Close one side of a stack lift against hands and dirt.

- Datum: underside of the lift's floor plate, z = 0, on the lift's centre line, y = 0.
- The cover lies against the edges of two upright plates, 25 mm thick, centred at y = ±145. Each has M6 threads at z = 70, 255 and 440.
- The floor plate's edge is flush with them, from z = 0 to 25.
- A deck closes the top at z = 598.
- A motor flange 130 mm square passes through the cover, centred at y = −50, z = 87.
- Two 6 mm air tubes, side by side, pass at y = 100, z = 380, and must not chafe. The stock grommet has a 15 mm bore and needs a 20 mm hole in 2 mm sheet.
- No load but a knock. Oily air.
- 30 a year.

Nothing here needs a bend: the two uprights already hold a flat sheet straight. I cut it by laser from 2 mm DC01, which is also the thickness that the grommet grips.

It is 315 mm wide, flush with the outer faces of the uprights, and 595 mm high, so 3 mm stays free under the deck. Six 6.6 mm holes match the M6 threads.

The flange gets a notch 136 mm wide, 3 mm clear at both sides and above. I run the notch out through the lower edge. A closed window would leave a strip 19 mm high, and that strip would only cover the floor plate's edge. The tubes pass a 20 mm hole for the grommet.

The part in CadQuery (millimetres):

```python
"""Motor side cover. Here z = 0 is the shop floor, 80 mm below the brief's datum."""

import cadquery as cq


def both(size):
    return -size, size


CLEAR = {3: 3.2, 4: 4.5, 5: 5.5, 6: 6.6, 8: 9, 10: 11, 12: 13.5, 16: 17.5, 20: 22}
GROMMET = (15, 20, 25)
SHEET = 2
FRAME_TOP = 680
BED_CUT = 2
BED_Z = FRAME_TOP - BED_CUT
LIFT_PLATE_T = 25
HANGER_Y = 145
LIFT_FLOOR = 105
CASING_SCREW_Z, CASING_GROMMET_Z, CASING_GAP = (150, 335, 520), 460, 3  # two covers close the lift between its hangers
WORM_Y = -50
WORM_Z = 62
LIFT_MOTOR = dict(d=138, length=213, flange=130, bolts=55, bolt=8, spigot=70, shaft=14, shaft_l=30, brake=87, box=94)
LOCK_Y = 100

notched = True

cover = (
    cq.Workplane("XY", origin=(0, 0, LIFT_FLOOR - LIFT_PLATE_T))
    .box(
        SHEET,
        2 * HANGER_Y + LIFT_PLATE_T,
        BED_Z - CASING_GAP - LIFT_FLOOR + LIFT_PLATE_T,
        centered=(True, True, False),
    )
    .edges("|X")
    .fillet(3)
)

if notched:
    notch_top = LIFT_FLOOR + WORM_Z + LIFT_MOTOR["flange"] / 2 + CASING_GAP
    notch = (
        cq.Workplane("XY", origin=(0, WORM_Y, notch_top - 2 * LIFT_MOTOR["flange"]))
        .box(
            SHEET,
            LIFT_MOTOR["flange"] + 2 * CASING_GAP,
            2 * LIFT_MOTOR["flange"],
            centered=(True, True, False),
        )
        .edges("|X")
        .fillet(3)
    )
    cover = cover.cut(notch)

cover = (
    cover.copyWorkplane(cq.Workplane("YZ", origin=(SHEET / 2, 0, 0)))
    .pushPoints([(y, z) for y in both(HANGER_Y) for z in CASING_SCREW_Z])
    .hole(CLEAR[6])
    .pushPoints([(LOCK_Y, CASING_GROMMET_Z)])
    .hole(GROMMET[1])
)

result = cover
```
